A robot's shoulder housing hangs from a travelling plate by this piece. Take x from the shoulder axis, away from the arm, and y across, from the housing's middle. The travelling plate above has four M10 threads at x = 132 and 266, y = ±72, and two 8 mm pins at x = 199, y = ±72. Below, the wall that carries the arm has its inner face at y = 96 and is welded on. The housing, the arm and its load weigh 750 N and pull with up to 310 N m about the middle of the bolts. A gearbox and motor hang down from the travelling plate and fill x = 234 to 294, y = -42 to 30. Side covers close the housing at y = ±134, and its top runs from x = -14 to 318. Twenty a year.

The load comes up one wall, so the path from that wall to the bolts should be short. I use a flat 6 mm S235 plate, 332 x 268 mm, laser-cut. The bolt holes, 11 mm for M10, lie 24 mm from the wall's face, which keeps the lever on the plate small. The 310 N m over 134 mm between bolts makes 2.3 kN. Even if one M10 took that and the 750 N alone, it would see 53 MPa. Two 8 mm holes fit the pins, so the housing goes back to the same place after service. A laser is too coarse for that, and the weld pulls the plate, so they are cut at 7 mm, and after welding drilled to 7.8 mm and reamed to 8 H7, together with the travelling plate and before its pins go in. The two in this plate are then opened to 8.02 mm, to slide over the pins. The drive hangs through a window of 68 x 82 mm with 6 mm corners. It is set 6 mm off the middle because the motor's plug stands out to one side, and leaves 4 to 5 mm all round. The edges of the plate and the window are broken by 0.3 mm by hand.

The part in CadQuery (millimetres):

```python
"""Housing roof."""

import cadquery as cq

SIDES = (-1, 1)
CLEAR = {3: 3.4, 4: 4.5, 5: 5.5, 6: 6.6, 8: 9, 10: 11, 12: 13.5, 16: 18}
EDGE_BREAK = 0.3


def corners(dx, dy, centre=(0, 0)):
    return [(centre[0] + i * dx / 2, centre[1] + j * dy / 2) for i in SIDES for j in SIDES]


RAIL_Y = 72
PINION_X = 264
ROOF_BOLTS, ROOF_DOWELS = corners(134, 2 * RAIL_Y, (199, 0)), [(199, s * RAIL_Y) for s in SIDES]
HOUSE_W = 268
ROOF_FROM, ROOF_TO, ROOF_T = -14, 318, 6

# the travel drive hangs through here
window = (
    cq.Workplane("XY")
    .moveTo(PINION_X, -6)
    .rect(68, 82)
    .extrude(ROOF_T)
    .edges("|Z")
    .fillet(6)
)

roof = (
    cq.Workplane("XY")
    .moveTo((ROOF_FROM + ROOF_TO) / 2, 0)
    .rect(ROOF_TO - ROOF_FROM, HOUSE_W)
    .extrude(ROOF_T)
    .cut(window)
)

# A chamfer round the outline and the cut-out, before the holes, which stay sharp
roof = roof.faces("|Z").edges().chamfer(EDGE_BREAK)

roof = (
    roof.faces(">Z")
    .workplane(origin=(0, 0, ROOF_T))
    .pushPoints(ROOF_BOLTS)
    .hole(CLEAR[10])
    .faces(">Z")
    .workplane(origin=(0, 0, ROOF_T))
    .pushPoints(ROOF_DOWELS)
    .hole(8)
)

result = roof
```
